The backbone of a grapple shell runs across its full width and ties the side plates, ribs and levers together. All have holes of 134.4 mm for it; from the shell's middle they lie at 102 to 122, 157 to 172, 269 to 284 and, for the 20 mm side plates, 370 to 390, on both sides. A 10 mm skin is welded along it, and a 10 mm disc closes each end, standing no further out than 395. With a tooth at one end of the shell blocked, up to 82 kNm of torque runs along it, shared with the skin. 300 a year.

Torque across the shell calls for a closed round section, and a tube also lets every plate slip on from the ends. The standard 133 mm tube fits the holes with 1.4 mm to spare, enough for hot-rolled stock.

The wall is 20 mm. Alone it would carry 82 kNm × 66.5 mm / 23.4 million mm⁴ = 233 MPa in shear, above the yield of S355, so it needs the skin to take a share.

At 770 mm long it reaches 15 mm into each 20 mm side plate. A 10 mm bevel round each end makes room for a second seam there, under the closing disc. A 5 mm hole in the middle vents the closed tube during welding.

The ends are faced and bevelled on a lathe, and the vent is drilled.

The part in OpenSCAD (millimetres):

```openscad
// Cross tube.

$fn = 192;

TUBE_D = 133;
TUBE_CAP_Y = 385;
TUBE_WALL = 20;
TUBE_BEVEL = 10;
VENT_D = 5;

eps = 0.1;

// A ring about z, with its outer rims bevelled.
module bevelled_band(inner, outer, start, width, bevel) {
    rotate_extrude()
        polygon([
            [inner / 2, start],
            [outer / 2 - bevel, start],
            [outer / 2, start + bevel],
            [outer / 2, start + width - bevel],
            [outer / 2 - bevel, start + width],
            [inner / 2, start + width]
        ]);
}

difference() {
    bevelled_band(TUBE_D - 2 * TUBE_WALL, TUBE_D, -TUBE_CAP_Y, 2 * TUBE_CAP_Y, TUBE_BEVEL);

    // vent for welding
    translate([0, -TUBE_D / 2 - eps, 0])
        rotate([-90, 0, 0])
            cylinder(d = VENT_D, h = 2 * TUBE_WALL + eps);
}
```
